In a gripper for curling stones, a crank moves a bell crank through a straight link. Each side of the gripper has one.

- Pins: two parallel 6 mm shoulders, 130.1 mm apart.
- Each pin runs in a flanged bronze bush, 8 mm outside, with a 12 mm flange 0.9 mm thick. The bush is pressed in and is about 9 mm long under its flange.
- The shoulders leave 10 mm of height for link and flange.
- Beside the link, a gear and a post leave 13 mm on either side of the line between the pins.
- Load: up to 480 N, pushing when the gripper closes and pulling when it opens.
- Each pin turns up to 28° in its bush at each stroke, in cold, damp air.
- Needed: eight a year.

A flat bar with round ends is enough for a load along one line. It is laser-cut from 8 mm 6061 plate, which fits the 10 mm of height together with the bush's flange.

The bar is 14 mm wide, so it stays 6 mm clear of the gear and post. Beside each 8 mm hole 3 mm of metal remains on both sides, 48 mm² in all, and 480 N makes 10 MPa there. Pushing is no danger either: in its thin direction the bar would buckle at π² × 69,000 × 597 / 130² = 24 kN.

The distance between the pins sets how evenly the gripper's two sides move. Both holes are therefore reamed on the mill in one holding, which also gives the bushes a true press fit. Tumbling takes off the laser's edge before the bar is anodised.

The part in build123d (millimetres):

```python
"""Short link."""

import math
from itertools import pairwise
from build123d import *

X, Y, Z = Vector(1, 0, 0), Vector(0, 1, 0), Vector(0, 0, 1)
DOWNWARD = (Align.CENTER, Align.CENTER, Align.MAX)


def at(point, way=Z, across=None):
    """A place: z along way, x along across."""
    return Plane(origin=point, z_dir=way, x_dir=across or (Y if abs(way.X) > 0.9 else X)).location


def polar(r, degrees):
    return r * math.cos(math.radians(degrees)), r * math.sin(math.radians(degrees))


GRIP_T = 8
BELL = (156, 160)
GEAR_Y = 188
GEAR_MODULE = 2
GEAR_TEETH = 31
GEAR_X = GEAR_MODULE * GEAR_TEETH / 2
CRANK_R = 48
BELL_IN = 40
LINK_W = 14
BUSH_D = 8
CRANK_PIN = Vector(GEAR_X, GEAR_Y + CRANK_R)
BELL_PIN_IN = Vector(BELL[0], BELL[1] + BELL_IN)


def wrap(wheels, grow=0):
    """A face bounded by a line drawn anticlockwise round circles (x, y, r); a negative r is passed on its other side."""
    spans = []
    for (x0, y0, r0), (x1, y1, r1) in pairwise([*wheels, wheels[0]]):
        a, b = Vector(x0, y0), Vector(x1, y1)
        out = Vector(polar(1, math.degrees(math.atan2(y1 - y0, x1 - x0) - math.acos((r0 - r1) / (b - a).length))))
        spans.append((a + out * (r0 + grow), b + out * (r1 + grow)))
    edges = []
    for (a, b), (c, _) in pairwise([*spans, spans[0]]):
        edges += [Edge.make_line(a, b), Edge.make_tangent_arc(b, (b - a).normalized(), c)]
    return Face(Wire(edges))


def bore(d, depth, seats, way=Z, start=0, mode=Mode.SUBTRACT):
    """Round holes that go in against way, from start below each seat."""
    with Locations([at(Vector(s) - way * start, way) for s in seats]):
        Cylinder(d / 2, depth, align=DOWNWARD, mode=mode)


length = (BELL_PIN_IN - CRANK_PIN).length

with BuildPart() as bar:
    extrude(wrap([(0, 0, LINK_W / 2), (length, 0, LINK_W / 2)]), GRIP_T)
    bore(BUSH_D, GRIP_T, [(0, 0, GRIP_T), (length, 0, GRIP_T)])

result = bar.part
```
